The bed of a ball-screw axis ties rails and housings together on a machine frame, indoors; 1,500 a year. Datums: frame z 0, centre x 0, motor face y 0; pairs below are x/y, in mm. It takes frame screws (M5 from ±52.5/69.5, M6 from ±52.5/44.5, every 200) and dowels (6 mm, −52.5/144.5 and 544.5); two rails 15 wide, 660 long from y 30, x ±38, z 16, M4 every 60 from y 60; a bearing housing at z 16 (M5 ±39.5/23, dowels ±39.5/13.5) and z 6.5 (M5 from below, ±8/80.5); a motor bracket 68 wide down to z 4.3; a far housing 111 wide at z 11.5 (M6 ±36.5/698, ±48/698, ±48/708.5, dowels ±39/706.5) under 10.2 kN; end covers at y −0.5 and 714.5 (M4, x/z ±62.5/39.5, ±59.5/8); and sliding M3 sensor nuts at z 29. A carriage 114 wide runs above z 41, its arms above z 50; between the rails it reaches down to z 8.5, 56 wide.

Nearly everything here runs the full length, so I extrude it in 6063-T6: floor, rail plinths, side walls and a T-slot for the M3 nuts come from one die. The walls stand 116 mm apart inside, 1 mm clear of the carriage on each side, and end at z 48, 2 mm under its arms. Beside the slot they are 9.5 mm thick, which leaves 4 mm behind its 5.5 mm depth.

A shallow relief in the underside leaves two side strips to stand on the frame. These are milled first. Then the rail seats and both housing seats are cut in one set-up, so they agree with each other. A shoulder 2.5 mm high beside each seat lines up the rail.

The far housing's dowels sit 8 mm deep. If friction gave no help, 10.2 kN would press on their holes with 10,200 / (2 × 6 × 8) = 106 N/mm², which 6063-T6 bears.

CAD program (CadQuery, mm):

```python
"""Base."""

from math import radians, tan
import cadquery as cq

stroke = 500
overtravel, bumper_room = 10, 9  # to each bumper; from there until the carriage bottoms on a housing
base_length = stroke + 215
end_gap = 0.5  # from the end plate to the motor adapter, and at each end of the cover
base_y0, base_y1 = -end_gap, base_length - end_gap
base_half = 67.5
home_y, carriage_length = 118.5, 140  # middle of the carriage
stop_reach = carriage_length / 2 + overtravel + bumper_room
far_stop_y = home_y + stroke + stop_reach
mill_r, die_r = 6.5, 0.5  # in milled corners; in the corners of extruded sections
side_z, shoulder_angle = 44, 60
heel_z, heel_angle = 6, 15
band_z0, band_z1, band_depth = 12, 23, 0.5
end_screws = [(side * x, z) for x, z in ((62.5, 39.5), (59.5, 8)) for side in (1, -1)]
shoulder_slope = tan(radians(shoulder_angle))
base_top = 48
relief_half, relief_depth = 32, 1
toe_x, toe_z = 65.3, 2
slot_z, slot_mouth, slot_width, slot_lip, slot_depth = 29, 3.5, 5.8, 1.9, 5.5  # T-slot for ISO 4032 M3 nuts
mouth_chamfer, lip_chamfer, lip_root, slot_chamfer = 0.5, 0.3, 0.15, 0.8
wall_x, low_wall_x, low_wall_z = 58, 62.5, 20  # inner faces of the side walls
floor_z, gutter_z, seat_z = 7, 12, 16  # middle floor, side floors and rail seats
datum_width, datum_height = 2, 2.5  # shoulder beside each rail
mount_x, mount_pitch, mount_count = 52.5, 200, 4
mount_bolt_y, mount_thread_y, mount_pin_ys = base_y0 + 70, base_y0 + 45, (base_y0 + 145, base_y0 + 545)
mount_bolts = [(side * mount_x, mount_bolt_y + k * mount_pitch) for side in (1, -1) for k in range(mount_count)]
mount_threads = [(side * mount_x, mount_thread_y + k * mount_pitch) for side in (1, -1) for k in range(mount_count)]
mount_pins, mount_pin_d = [(-mount_x, y) for y in mount_pin_ys], 6
mount_bore_depth, seat_thread, end_thread, gutter_r = 4, 11.5, 13, 2
skim = 0.5  # what is milled off a floor where a housing stands on it
rail_x, rail_y, rail_length = 38, 30, stroke + 160  # the blocks stay on the rails from stop to stop
rail_width = 15
rail_pitch = 60
rail_end = 30
rail_holes = [rail_end + k * rail_pitch for k in range(rail_length // rail_pitch)]
rail_screws = [(side * rail_x, rail_y + y) for side in (1, -1) for y in rail_holes]
plinth_in, plinth_out = rail_x - rail_width / 2, rail_x + rail_width / 2
drive_length = 15
journal_length = 36
shaft_length = 30
hub_gap = 13
bearing_width = 8
spacer_length = 5.5
screw_y = shaft_length + hub_gap
shoulder_y = screw_y + drive_length + journal_length
retainer_y = shoulder_y - spacer_length
bearing_y = retainer_y - 2 * bearing_width
adapter_thick, adapter_half, adapter_z0 = 8, 34, 4.3
adapter_play = 0.3  # in its recess in the base
trough_y1 = 67.5
foot_x = 39.5
foot_screws, foot_pins = ([(side * foot_x, y) for side in (1, -1)] for y in (23, 13.5))
pin_d = 6
pin_depth = 8
pin_fit = 0.03
pedestal_z = floor_z - skim
pedestal_screws = [(side * 8, bearing_y + bearing_width) for side in (1, -1)]  # from below
pedestal_head_z = 3.2
pedestal_bore_d = 10
land_y, land_width, land_length = (trough_y1 + retainer_y) / 2, 44, 30  # the milled place on the floor
support_y = far_stop_y
support_z = gutter_z - skim
step_y, step_half = rail_y + rail_length, wall_x - 0.5  # of the base's seat for it
support_screws = [(side * x, support_y + y) for side in (1, -1) for x, y in ((36.5, -9.5), (48, -9.5), (48, 1))]
stop_pins = [(side * 39, support_y - 1) for side in (1, -1)]  # fitted: they centre the housing, and take the shear that friction doesn't
METRIC = {3: (0.5, 3.4, 6), 4: (0.7, 4.5, 7.5), 5: (0.8, 5.5, 9.5), 6: (1, 6.6, 11)}
TAP_ROOM = 2.5  # pitches of drilled hole under a blind thread


def across(y):
    """The cross-section at y, drawn in x and z. It faces the motor."""
    return cq.Workplane("XZ", origin=(0, y, 0))


def both_sides(half):
    """A whole outline from the corners of its right half."""
    return [*half, *[(-x, z) for x, z in reversed(half)]]


def at_height(z):
    return cq.Workplane("XY", origin=(0, 0, z))


def shoulder_x(z):
    return base_half - (z - side_z) / shoulder_slope


def round_corners(body, corners, r):
    """Round the lengthwise edges at -x and x of each corner (x, z)."""
    def chosen(edge):
        c = edge.Center()
        return any(abs(abs(c.x) - x) < 0.01 and abs(c.z - z) < 0.01 for x, z in corners)

    return body.edges("|Y").filter(chosen).fillet(r)


def tapped(places, d, depth):
    """A blind tapped hole."""
    pitch = METRIC[d][0]
    return places.cboreHole(d - pitch, d, depth, depth + TAP_ROOM * pitch)


def pocket(y, z, width, length, height):
    """The room milled out above z, with its middle at y."""
    return (
        cq.Workplane("XY", origin=(0, y, z))
        .box(width, length, height, centered=(True, True, False))
        .edges("|Z").fillet(mill_r)
    )


band_x, datum_x = base_half - band_depth, plinth_out + datum_width
lip_x, slot_x, mouth, inside = base_half - slot_lip, base_half - slot_depth, slot_mouth / 2, slot_width / 2
section = both_sides([
    (relief_half, relief_depth), (relief_half + relief_depth, 0), (toe_x, 0),
    (base_half - (heel_z - toe_z) * tan(radians(heel_angle)), toe_z), (base_half, heel_z),
    (base_half, band_z0), (band_x, band_z0 + band_depth), (band_x, band_z1 - band_depth), (base_half, band_z1),
    (base_half, side_z), (shoulder_x(base_top), base_top), (wall_x, base_top),
    (wall_x, band_z1), (low_wall_x, low_wall_z), (low_wall_x, gutter_z), (datum_x, gutter_z),
    (datum_x, seat_z + datum_height), (plinth_out, seat_z + datum_height), (plinth_out, seat_z),
    (plinth_in, seat_z), (plinth_in, floor_z)])
base = across(base_y0).polyline(section).close().extrude(-base_length)
base = round_corners(base, [(wall_x, band_z1), (low_wall_x, low_wall_z), (low_wall_x, gutter_z)], gutter_r)
base = round_corners(
    base, [(wall_x, base_top), (datum_x, gutter_z), (datum_x, seat_z + datum_height), (plinth_in, floor_z)], die_r)
slot = [(base_half, mouth + mouth_chamfer), (base_half - mouth_chamfer, mouth), (lip_x + lip_chamfer, mouth), (lip_x, mouth + lip_chamfer),
        (lip_x, inside - lip_root), (lip_x - lip_root, inside), (slot_x + slot_chamfer, inside), (slot_x, inside - slot_chamfer)]
slot += [(x, -z) for x, z in reversed(slot)]
for side in (1, -1):
    outline = [(side * x, slot_z + side * z) for x, z in slot]
    base = base.cut(across(base_y0).polyline(outline).close().extrude(-base_length))

# The rails and the bearing housing's feet stand on the same two seats
base = tapped(base.copyWorkplane(at_height(seat_z)).pushPoints(rail_screws), 4, seat_thread)
base = tapped(base.copyWorkplane(at_height(seat_z)).pushPoints(foot_screws), 5, seat_thread)
base = base.copyWorkplane(at_height(seat_z)).pushPoints(foot_pins).hole(pin_d - pin_fit, pin_depth)
base = base.cut(pocket(land_y, pedestal_z, land_width, land_length, skim))  # land for its pedestal
pedestal_places = at_height(relief_depth).pushPoints(pedestal_screws)
base = base.cut(pedestal_places.circle(METRIC[5][1] / 2).extrude(floor_z))
pedestal_places = at_height(relief_depth).pushPoints(pedestal_screws)
base = base.cut(pedestal_places.circle(pedestal_bore_d / 2).extrude(pedestal_head_z - relief_depth))

# seat for the support housing
base = base.cut(pocket(base_y1, support_z, 2 * step_half, 2 * (base_y1 - step_y), low_wall_z - support_z))
base = base.copyWorkplane(at_height(support_z)).pushPoints(support_screws).hole(6, support_z)
base = base.copyWorkplane(at_height(support_z)).pushPoints(stop_pins).hole(pin_d - pin_fit, pin_depth)

# Mounting: M5 from above, M6 from below, two 6 H7 dowel holes
base = (
    base.copyWorkplane(at_height(gutter_z + die_r)).pushPoints(mount_bolts)
    .cboreHole(METRIC[5][1], METRIC[5][2], mount_bore_depth + die_r, gutter_z + die_r)
)
base = base.copyWorkplane(at_height(gutter_z)).pushPoints(mount_threads).hole(6, gutter_z)
base = base.copyWorkplane(at_height(gutter_z)).pushPoints(mount_pins).hole(mount_pin_d, gutter_z)

# room for the motor adapter
base = base.cut(pocket(
    0, adapter_z0 - adapter_play, 2 * (adapter_half + adapter_play), 2 * (adapter_thick + mill_r), seat_z))

# End plate and end cap
base = tapped(base.copyWorkplane(across(base_y0)).pushPoints(end_screws), 4, end_thread)
far_end = cq.Workplane("ZX", origin=(0, base_y1, 0))
base = tapped(base.copyWorkplane(far_end).pushPoints([(z, x) for x, z in end_screws]), 4, end_thread)

result = base
```
